In a driverless reach truck, hoses cross from the chassis to a rolling mast carriage in an energy chain 105 wide, and this part carries the chain's lower run. Measured from the steering axis at floor level, with x forward, the run's underside is at z = 250. Its end bracket has two M6 screws at x = 487, y = -242.5 and -121.5. The part is held by two upright plates whose front faces are at x = 168, each from 240 outward on either side. The drive unit turns behind it and, at this height, sweeps a radius of 186 about the axis. Beams of the carriage pass below with their tops at z = 230. A fitter may lean on the front edge with 500 N. The truck works indoors, and 150 are built a year.

Only 20 mm lies between the passing beams and the chain, so I use a flat plate of S235, 10 thick. It leaves 10 mm over the beams and gives the bracket's M6 screws enough thread without nuts.

The plate reaches from x = 168 to 580, beyond the bracket, and is 660 wide. It is welded to the uprights along 90 mm on each side. With 500 N at the front edge, the stress there is 500 x 412 / (180 x 10²/6) = 69 MPa, so it needs no ribs.

The rear edge would foul the turning drive unit. A notch, 250 wide at the edge and 190 at its bottom, takes it back to x = 208 and leaves 22 mm. The front corners are rounded to 40. The outline is cut from plate, and the two holes are drilled and tapped in a jig before welding and painting.

The part in CadQuery (millimetres):

```python
"""Tray. x and y run from the steering axis; z = 0 is the plate's underside, 240 above the floor."""

import cadquery as cq

SIDES = (-1, 1)
BULKHEAD_X = 168
TRAY_T = 10
TRAY_HALF = 330
TRAY_FRONT = 580
LINK_Y = -182
LINK_END = (25, 135)
LINK_X = 487
LINK_HOLES = [(0, side * (LINK_END[1] / 2 - 7)) for side in SIDES]


def about_x(half):
    """Corners on one side of the x axis, and back along the other."""
    return [*half, *[(x, -y) for x, y in reversed(half)]]


tray = (
    cq.Workplane("XY")
    .polyline(about_x([(BULKHEAD_X + 40, 95), (BULKHEAD_X, 125), (BULKHEAD_X, TRAY_HALF), (TRAY_FRONT, TRAY_HALF)]))
    .close()
    .extrude(TRAY_T)
)
tray = tray.edges("|Z").filter(lambda e: abs(e.Center().x - (BULKHEAD_X + 40)) < 0.01).fillet(10)
tray = tray.edges("|Z").filter(lambda e: abs(e.Center().x - TRAY_FRONT) < 0.01).fillet(40)
tray = tray.faces(">Z").workplane(origin=(LINK_X, LINK_Y, 0)).pushPoints(LINK_HOLES).hole(6)

result = tray
```
